A welding robot's floor track stands on 20 feet, and each foot needs a base between it and the concrete. From the base's middle, two M20 floor anchors stand 130 mm to either side along the track. The steel foot above is 190 mm long and 12 mm thick. It has 17.5 mm holes for M16 screws 48 mm to either side of the middle, and an M16 jack screw in the middle that presses on the base while the track is levelled. About 4 mm of packing then fills the gap. A foot passes at most 21 kN down into the floor. Grinding dust and damp are usual. 2,000 are needed a year.

The base has to spread 21 kN, hold two screws and give the jack screw something hard to push on. I cut it by laser from 16 mm S235 plate, 330 × 135 mm, and paint it. On that area the concrete sees 21,000 / 44,500 = about 0.5 MPa.

The length comes from the anchors. At 130 mm they stand 35 mm outside the foot's end, so a nut can be turned with the foot in place, and 24 mm of metal is left beyond each 22 mm hole. The M16 threads go right through. A 30 mm screw, less 12 mm of foot and 4 mm of packing, enters 14 mm. The middle stays solid, because the jack screw bears there. The corners are rounded to 15 mm.

CAD program (CadQuery, mm):

```python
"""Floor plate."""

import cadquery as cq

CLEAR = {3: 3.4, 4: 4.5, 5: 5.5, 6: 6.6, 8: 9, 10: 11, 12: 13.5, 16: 17.5, 20: 22}  # ISO 273 medium
FLOOR_L = 330
FLOOR_W = 135
FLOOR_T = 16
ANCHOR_X = 130
FOOT_SCREW_X = 48


def make_floor_plate():
    return (
        cq.Workplane("XY")
        .box(FLOOR_L, FLOOR_W, FLOOR_T, centered=(True, True, False))
        .edges("|Z")
        .fillet(15)
        .faces(">Z")
        .workplane(origin=(0, 0, FLOOR_T))
        .pushPoints([(-ANCHOR_X, 0), (ANCHOR_X, 0)])
        .hole(CLEAR[20])
        .faces(">Z")
        .workplane(origin=(0, 0, FLOOR_T))
        .pushPoints([(-FOOT_SCREW_X, 0), (FOOT_SCREW_X, 0)])
        .hole(16)
    )


result = make_floor_plate()
```
